Design the body of a drive wheel for a robotic lawn mower. Measure z outward along the axle from the wheel's inner face.

- Shaft: hexagon 10 across flats from z = −7 to 11, where it ends with an M5 thread.
- A shaft seal housing, 27 across, ends at z = −8.5 and stands still.
- Tyre: moulded onto the finished part, on a seat of 103.5 radius from z = 0 to 30, and over the outer face down to 88 radius.
- A decorative cap covers the middle. It has a 75.65 radius spigot, a flange of 78 radius that rests at z = 30, and four hooks 9 wide, 90° apart, which must catch at z = 11.
- Load: 40 N on the tyre; 6 N·m peak from the shaft.
- Wet grass and soil.
- 60,000 a year.

Torque enters through a small hexagon and leaves at a wide tyre, so stiffness and pressure at the hub settle the material. With 17 of hexagon engaged, 6 N·m presses each half flat with about 520 N, or 11 MPa on average. PP-GF30 takes that without a metal insert and does not swell in wet grass.

The part is an injection moulding with walls of about 3.5. A web from z = 11 to 14.5 sits on the shaft's end, where a screw and washer clamp it. Twelve spokes, about 2.5 thick, stiffen the back between hub and tyre seat.

Twelve windows, 10 wide, pierce the web between the spokes. The cap's hooks pass through and catch behind it at z = 11, in any of twelve positions. The mould halves meet in these windows, so the catches need no slides. The hub stops at z = −6, 2.5 clear of the seal housing.

CAD program (build123d, mm):

```python
"""Rim."""

import math
from build123d import *

TUB_WALL = 3.5
DRAFT = 0.7  # degrees, on spokes and windows
RIM_R = 103.5
RIM_FACE = 30
SPOKES = 12
CAP_SEAT_R = 75.8
CAP_TAB_W = 9
HUB_Z, HUB_END, HEX = 11, -6, 10


def tan(degrees):
    return math.tan(math.radians(degrees))


def polar(radius, degrees):
    return radius * math.cos(math.radians(degrees)), radius * math.sin(math.radians(degrees))


def peg(d, z0, z1, draft=0):
    """A round of diameter d at z0 that narrows by its draft toward z1."""
    plane = Plane((0, 0, z0), x_dir=(0.8, 0.6, 0), z_dir=(0, 0, z1 - z0))
    if not draft:
        return Solid.make_cylinder(d / 2, abs(z1 - z0), plane)
    return Solid.make_cone(d / 2, d / 2 - abs(z1 - z0) * tan(draft), abs(z1 - z0), plane)


def web(a, b, z0, z1, thickness=2.4, draft=DRAFT):
    """A rib from a to b that stands on z0."""
    a, b = Vector(a), Vector(b)
    along = (b - a).normalized()
    across = Vector(-along.Y, along.X)
    ends = [Wire.make_polygon([p + across * side * (thickness / 2 - lean) + along * way * lean + Vector(0, 0, z) for p, way, side in ((a, 1, 1), (b, -1, 1), (b, -1, -1), (a, 1, -1))])
            for z, lean in ((z0, 0), (z1, abs(z1 - z0) * tan(draft)))]
    return Solid.make_loft(ends, ruled=True)


def turned(*points):
    """A profile of radius, z points turned about z."""
    return Solid.revolve(Face(Wire.make_polygon([(0.8 * r, 0.6 * r, z) for r, z in points])), 360, Axis.Z)


def hexagon(flats, z0, z1, draft=0):
    ring = lambda across, z: Wire.make_polygon([(*polar(across / math.sqrt(3), 60 * k), z) for k in range(6)])
    return Solid.make_loft([ring(flats, z0), ring(flats - 2 * abs(z1 - z0) * tan(draft), z1)], ruled=True)


def at(places, shape):
    return [shape.moved(place if isinstance(place, Location) else Location(place)) for place in places]


seat, web_top = CAP_SEAT_R, HUB_Z + TUB_WALL
back = turned((9, -1), (9.2, HUB_Z), (seat + 3.2, HUB_Z), (seat + 3.5, RIM_FACE - TUB_WALL), (RIM_R - 3.9, RIM_FACE - TUB_WALL), (RIM_R - 3.5, -1))
spokes = at([Rot(Z=360 * k / SPOKES) for k in range(SPOKES)], web((6, 0), (RIM_R - 2, 0), RIM_FACE, 1, 3))
with BuildPart() as rim:
    add(turned((0, HUB_END), (8.8, HUB_END), (9, 0), (RIM_R, 0), (RIM_R - 0.35, RIM_FACE), (seat + 0.8, RIM_FACE), (seat + 0.1, RIM_FACE - 1), (seat - 0.1, web_top), (0, web_top)))
    add(back - spokes, mode=Mode.SUBTRACT)
    with PolarLocations(0, SPOKES, start_angle=180 / SPOKES):  # windows for the cap's hooks
        add(web((seat - 5, 0), (seat + 1, 0), web_top + 1, HUB_Z - 1, CAP_TAB_W + 1) & peg(2 * seat - 0.2, web_top, HUB_Z, DRAFT), mode=Mode.SUBTRACT)
    add(hexagon(HEX + 0.1, HUB_END, HUB_Z) + peg(5.3, HUB_Z, web_top), mode=Mode.SUBTRACT)

result = rim.part
```
